Job: pass a spring's push to one end of an idler shaft, and stop the sliding fork from lifting off its rail.

Positions are in mm from the shaft's axis, and sideways from the track's middle.

- Shaft end: a flat, 9 ahead of the axis, 21 high. A 12 mm hole through it at 84 sideways takes an M10 bolt from behind, which reaches 15 past the flat.
- Fork arm: a 10 mm plate with its outer face at 69 sideways, to weld to.
- Rail: underside 16 above the axis, from 70 to 110 sideways. The fork slides along it and needs about 1 mm of play.
- With the fork fully in, a roller's bracket would meet anything more than 167 ahead of the axis.
- Push: 8.7 kN at worst, along the track. Lift: 3.8 kN, when the machine rocks back onto its idlers.
- Wet grit gets between the sliding faces.
- 480 a year.

A plain piece of 30 mm square S355 bar does both jobs. Centred on the shaft's height, its top lies 15 above the axis and so leaves the 1 mm of play under the rail, which takes the lift. Its side welds flat to the arm, and its sawn end is the bed for the shaft's flat.

The load hardly matters: 8.7 kN over 900 mm² is 10 MPa, and on the flat's 21 x 30 mm, less the bolt's hole, it is 17.

Length guides the fork, since a longer bar tips less within the same play. I make it 150, from 9 to 159 ahead of the axis, which leaves 8 mm to the roller's bracket.

The end has one M10 hole in its middle, at 84 sideways. It is tapped 20 deep for the 15 mm of bolt and drilled to 26, so the tap has room to run out.

The model, in FreeCAD:

```python
"""Fork bar. Runs under a rail; the idler's shaft is bolted to its end at z = 0."""

import math
import FreeCAD as App
import Part
from FreeCAD import Vector

BAR = 30
BAR_L = 150
COARSE = {8: 1.25, 10: 1.5, 12: 1.75, 20: 2.5, 24: 3}
TAP_DEPTH, DRILL_DEPTH, POINT_ANGLE = 20, 26, 140
IDLER_BOLT = 10


def tan(degrees):
    return math.tan(math.radians(degrees))


def point_of(d):
    """Length of a drill's point."""
    return d / 2 / tan(POINT_ANGLE / 2)


def tapped_hole(d):
    """A blind tapped hole that runs from the origin toward -z."""
    core = round(d - COARSE[d], 1)
    point = point_of(core)
    thread = Part.makeCylinder(d / 2, TAP_DEPTH, Vector(0, 0, -TAP_DEPTH))
    drill = Part.makeCylinder(core / 2, DRILL_DEPTH, Vector(0, 0, -DRILL_DEPTH))
    tip = Part.makeCone(0, core / 2, point, Vector(0, 0, -DRILL_DEPTH - point))
    return thread.multiFuse([drill, tip]).removeSplitter()


hole = tapped_hole(IDLER_BOLT)
bar = Part.makeBox(BAR, BAR, BAR_L, Vector(-BAR / 2, -BAR / 2, -BAR_L))
bar = bar.cut(hole).removeSplitter()

result = bar
Part.show(result)
```
